The survey drone's camera box has a fixed lid and needs a lower shell that comes off by hand. Datum: the underside of an instrument tray, on the box's centre; z up.

The shell's floor lies against the tray, which has M4 threads at (0, ±64). Four screw heads, 7.6 across and 2.2 high, stick down at (±66.5, ±66). The camera looks down through the middle: its lens is 62 across, its front at z = 22, where the view is 30 across and opens by 35 degrees from upright.

The lid is 280 x 226 outside, with sides bowed to radii of 1,200 (short sides) and 600 (long sides), corners of 18 and walls of 1.75. Its rim is at z = 112 and its roof's inside at z = 124.

When the arms are folded, parts of two of them pass at x = ±139, z = 88. The shell carries only itself, but meets rain, grit and tall grass. Yearly number: 40.

It is a deep, light cover without load, so I vacuum form it from ABS. A plug pushes the sheet down first, because a draw of 122 would otherwise leave the floor and corners thin. The wall is 1.75.

The mouth follows the lid's outline 2.75 further in: the lid's wall, plus 1 for play and the lid's draft. It reaches 8 up inside the lid's rim, so rain drips off outside the joint. The sides draw in by 3 degrees to release from the tool. At z = 88 that brings them to about x = 136, clear of the folded arms. The bottom edge is rounded by 7, which helps the sheet flow and slides through grass.

The floor has two holes of 4.5 for thumb screws into the tray, and four of 10 over the screw heads, so it lies flat against the tray. The lens looks through a hole of 70. At 24 below the lens's front the view is 30 + 2 x 24 x tan 35 = 64 across, so the hole's edge stays outside it.

The model, in OpenSCAD:

```openscad
/* Box tub. Drawn upside down: its rim stands on z = 0, and the face that lies against the tray is at z = 120.25. */

$fn = 96;

M4_CLEAR = 4.5;
RAIL_X = 77.5;
CLAMP_EAR = 11;
BOX_POSTS = [for (x = [CLAMP_EAR - RAIL_X, RAIL_X - CLAMP_EAR], y = [-66, 66]) [x, y]];
BOX_H = 128;
BOX_WALL = 1.75;
BOX_ROUND = 7;
BOX_DRAFT = 3;
BOX_SIZE = [280, 226];
BOX_CROWN = [1200, 600];
BOX_CORNER_R = 18;
LENS_HOLE = 70;
TUB_SCREWS = [for (y = [-64, 64]) [0, y]];
HEAD_HOLE = 10;
TUB_MOUTH = BOX_WALL + 1;
TUB_H = BOX_H - 6;

SAG = 0.008;        // of the facets along the plan's arcs
ROUND_STEPS = 16;
EPS = 0.01;

// The crowns' centres lie this far beyond the middle of the box.
CROWN_X = BOX_CROWN[0] - BOX_SIZE[0] / 2;
CROWN_Y = BOX_CROWN[1] - BOX_SIZE[1] / 2;

// A corner's centre is BOX_CORNER_R inside both crowns; its arc runs from CORNER_A to CORNER_B.
reach = [BOX_CROWN[0] - BOX_CORNER_R, BOX_CROWN[1] - BOX_CORNER_R];
span = norm([CROWN_X, CROWN_Y]);
CORNER_A = acos((pow(reach[0], 2) + pow(span, 2) - pow(reach[1], 2)) / (2 * reach[0] * span))
    - atan2(CROWN_Y, CROWN_X);
CORNER_X = reach[0] * cos(CORNER_A) - CROWN_X;
CORNER_Y = reach[0] * sin(CORNER_A);
CORNER_B = atan2(CORNER_Y + CROWN_Y, CORNER_X);

// Centre, radius, first and last angle, anticlockwise around the box.
PLAN_ARCS = [
    [[-CROWN_X, 0], BOX_CROWN[0], -CORNER_A, CORNER_A],
    [[CORNER_X, CORNER_Y], BOX_CORNER_R, CORNER_A, CORNER_B],
    [[0, -CROWN_Y], BOX_CROWN[1], CORNER_B, 180 - CORNER_B],
    [[-CORNER_X, CORNER_Y], BOX_CORNER_R, 180 - CORNER_B, 180 - CORNER_A],
    [[CROWN_X, 0], BOX_CROWN[0], 180 - CORNER_A, 180 + CORNER_A],
    [[-CORNER_X, -CORNER_Y], BOX_CORNER_R, 180 + CORNER_A, 180 + CORNER_B],
    [[0, CROWN_Y], BOX_CROWN[1], 180 + CORNER_B, 360 - CORNER_B],
    [[CORNER_X, -CORNER_Y], BOX_CORNER_R, 360 - CORNER_B, 360 - CORNER_A]
];

function arc_steps(r, sweep) = ceil(sweep / (2 * acos(1 - SAG / r)));

// Four shallow arcs with round corners, at height z.
function box_plan(inset, z) = [
    for (arc = PLAN_ARCS)
        let (n = arc_steps(arc[1], arc[3] - arc[2]), r = arc[1] - inset)
            for (i = [0 : n - 1])
                let (a = arc[2] + (arc[3] - arc[2]) * i / n)
                    [arc[0][0] + r * cos(a), arc[0][1] + r * sin(a), z]
];

// Upright holes (or bosses) from z[0] to z[1] at the given places.
module rounds(points, d, z) {
    for (p = points)
        translate([p[0], p[1], z[0]])
            cylinder(d = d, h = z[1] - z[0]);
}

// A drafted tray as a solid, standing on its mouth, which is the box's plan less mouth.
// Its walls start at height start.
module tray_body(mouth, height, inset, start = 0) {
    r = BOX_ROUND - inset;
    round_z = height - inset - r;
    round_inset = mouth + inset + round_z * tan(BOX_DRAFT) + r / cos(BOX_DRAFT);

    // Inset and height of each ring, up the wall and over the round.
    profile = [
        [mouth + inset + start * tan(BOX_DRAFT), start],
        for (i = [0 : ROUND_STEPS])
            let (a = BOX_DRAFT + (90 - BOX_DRAFT) * i / ROUND_STEPS)
                [round_inset - r * cos(a), round_z + r * sin(a)]
    ];
    rings = [for (p = profile) box_plan(p[0], p[1])];
    n = len(rings[0]);
    last = len(rings) - 1;

    polyhedron(
        points = [for (ring = rings) for (p = ring) p],
        faces = [
            [for (i = [0 : n - 1]) i],
            for (k = [0 : last - 1])
                for (i = [0 : n - 1])
                    let (j = (i + 1) % n)
                        [k * n + i, (k + 1) * n + i, (k + 1) * n + j, k * n + j],
            [for (i = [0 : n - 1]) last * n + n - 1 - i]
        ],
        convexity = 2
    );
}

module tub() {
    difference() {
        tray_body(TUB_MOUTH, TUB_H, 0);
        tray_body(TUB_MOUTH, TUB_H, BOX_WALL, start = -EPS);
        rounds(BOX_POSTS, HEAD_HOLE, [0, TUB_H + EPS]);
        rounds(TUB_SCREWS, M4_CLEAR, [0, TUB_H + EPS]);
        rounds([[0, 0]], LENS_HOLE, [0, TUB_H + EPS], $fn = 192);
    }
}

tub();
```
